This is the floor of a pallet wrapper's film carriage. Positions are (right, back) in mm from the mast's middle plane and the front face of the carriage's upright steel wall, which is 4 thick.

- Wall: from -77 to 100, and on in a wing of 150 that turns back by 25 degrees. Two tabs, 40 wide, at -40 and 45.
- Bearing cups, spigot 44, three M5 on a 60 circle: (58, 205), (20.1, 113.5), (165.7, 85.4), and the roll's spindle at (-222, 160) with a cup above and below.
- Idler shafts, M6 from below: (-41, 259), (294, 102).
- A screw head of 10.5 passes at (137, 147).
- Guard pins of 10: (-125, 195), (-20, 35), (200, 170). A switch sits 30 left of each, with M4 screws 20 ahead and behind.
- Cable grommet, 16: (112, 45).
- Chassis lugs, 142 to 218 on each side, reach 5 back; clear them by 10.

The spindle carries a 20 kg roll. Hands reach the rim. 400 a year.

All the interfaces lie in one plane, so this is a flat plate with laser-cut holes: 6 mm S235, thick enough to tap for the M5 and M4 screws.

The roll loads it most. Even if only 100 mm of its width carried 196 N on the 216 to the wall's corner, the stress would be 196 × 216/(100 × 6²/6) = 71 N/mm².

The spigot holes are 44.2. The spindle's place has six threads, as its two cups are turned by 60 degrees and their screws don't meet. A 13 hole lets the screw head through, and the pins run in 10.6.

Two notches, 40.2 wide, place the plate on the wall's tabs for welding. The rim follows the rollers and is cut back at the left lug, to leave 25. Its edges are broken on the mill, since hands reach them, and it is powder coated after welding.

CAD program (build123d, mm):

```python
"""Bottom plate. x is to the right and y forward; the wall's front face is at y = -140, and the plate's top face at z = 0."""

import math
from build123d import *

TAB_W = 40
TAB_PLAY = 0.2
PLATE_T = 6
WALL_Y = -140
WALL_T = 4
WALL_TABS = (-40, 45)  # they stand in the plate's notches
PLATE_RIM = [(337, -236, 24), (200, -368, 350), (20, -452, 300), (-160, -412, 300), (-283, -312, 45)]
BOTTOM_PLATE = [(101, WALL_Y, 50), *PLATE_RIM, (-210, -170, 30), (-125, -170, 12), (-108, WALL_Y, 12)]  # cut back to leave 25 at the left lug
CRUSH_PIN_D = 10
CRUSH_PINS = [(-125, -335), (-20, -175), (200, -310)]
CRUSH_SWITCH_X = -30
CRUSH_SWITCH_HOLES = [(0, -20), (0, 20)]
BOTTOM_CABLE = (112, -185)
MODULE = 2
PINION_TEETH = 22
GEAR_TEETH = 77
FAST_AT = (58, -345)
SLOW_ANGLE = 112.5
CUP_SPIGOT = 44
CUP_PCD = 60
IDLERS_AT, SENSING_AT = [(-41, -399), (294, -242)], (137, -287)
TENSION_ARM = 68
TENSION_ANGLE = 65
SPINDLE_AT = (-222, -300)
SENSING_KEY_HOLE = 13  # for the screw head at SENSING_AT
TOP_CABLE_D = 16


def polar(r, angle, at=(0, 0)):
    return at[0] + r * math.cos(math.radians(angle)), at[1] + r * math.sin(math.radians(angle))


def ring_of(count, r, start=0, at=(0, 0)):
    return [polar(r, start + k * 360 / count, at) for k in range(count)]


def mirrored(half):
    """A whole outline from its right half."""
    return [*half, *[(-p[0], *p[1:]) for p in half[::-1] if p[0]]]


def rounded_path(corners, closed=True):
    """Lines through corners (x, y) or (x, y, radius), with those radii."""
    points, edges, marks = [Vector(c[0], c[1]) for c in corners], [], []
    for k, (p, c) in enumerate(zip(points, corners)):
        if len(c) < 3 or not c[2]:
            marks.append((p, None, p))
            continue
        a, b = (points[k - 1] - p).normalized(), (points[(k + 1) % len(points)] - p).normalized()
        half = math.acos(a.dot(b)) / 2
        marks.append((p + a * c[2] / math.tan(half), p + (a + b).normalized() * (c[2] / math.sin(half) - c[2]), p + b * c[2] / math.tan(half)))
    for k, (start, middle, end) in enumerate(marks):
        if middle is not None:
            edges.append(Edge.make_three_point_arc(start, middle, end))
        if (closed or k + 1 < len(marks)) and (marks[(k + 1) % len(marks)][0] - end).length > 1e-5:
            edges.append(Edge.make_line(end, marks[(k + 1) % len(marks)][0]))
    return Wire(edges)


def outline(corners):
    """The face inside corners (x, y) or (x, y, radius)."""
    face = Face(rounded_path(corners))
    return face if face.normal_at().Z > 0 else -face


def level(z):
    return Plane.XY.offset(z)


def shifted(places, by):
    return [(x + by[0], y + by[1]) for x, y in places]


def holes(places, d):
    """Round holes in the sketch that is open."""
    return [Pos(*p) * Face(Wire.make_circle(d / 2)) for p in places]


CENTRES = MODULE * (PINION_TEETH + GEAR_TEETH) / 2
SLOW_AT = polar(CENTRES, SLOW_ANGLE, FAST_AT)
TENSION_AT = polar(TENSION_ARM, TENSION_ANGLE, SENSING_AT)
CRUSH_SWITCHES = shifted(CRUSH_PINS, (CRUSH_SWITCH_X, 0))
CRUSH_SWITCH_SCREWS = [p for at in CRUSH_SWITCHES for p in shifted(CRUSH_SWITCH_HOLES, at)]


def cup_bolts(at, flipped=False):
    return ring_of(3, CUP_PCD / 2, 30 + 60 * flipped, at)


def wall_notches():
    """For the wall's tabs; while the plate is welded on, bars through its bearing holes line it up with the carriage's top plate."""
    return [outline(shifted(mirrored([((TAB_W + TAB_PLAY) / 2, y) for y in (-WALL_T - TAB_PLAY / 2, 1)]), (x, WALL_Y))) for x in WALL_TABS]


cups = [FAST_AT, SLOW_AT, TENSION_AT, SPINDLE_AT]
with BuildPart() as plate:
    with BuildSketch(level(-PLATE_T)):
        add(outline(BOTTOM_PLATE))
        add(wall_notches() + holes(cups, CUP_SPIGOT + 0.2) + holes(IDLERS_AT, 6.6) + holes([SENSING_AT], SENSING_KEY_HOLE), mode=Mode.SUBTRACT)
        add(holes([p for at in cups for p in cup_bolts(at, True)] + cup_bolts(SPINDLE_AT), 5), mode=Mode.SUBTRACT)
        add(holes(CRUSH_PINS, CRUSH_PIN_D + 0.6) + holes(CRUSH_SWITCH_SCREWS, 4) + holes([BOTTOM_CABLE], TOP_CABLE_D), mode=Mode.SUBTRACT)
    extrude(amount=PLATE_T)

result = plate.part
```
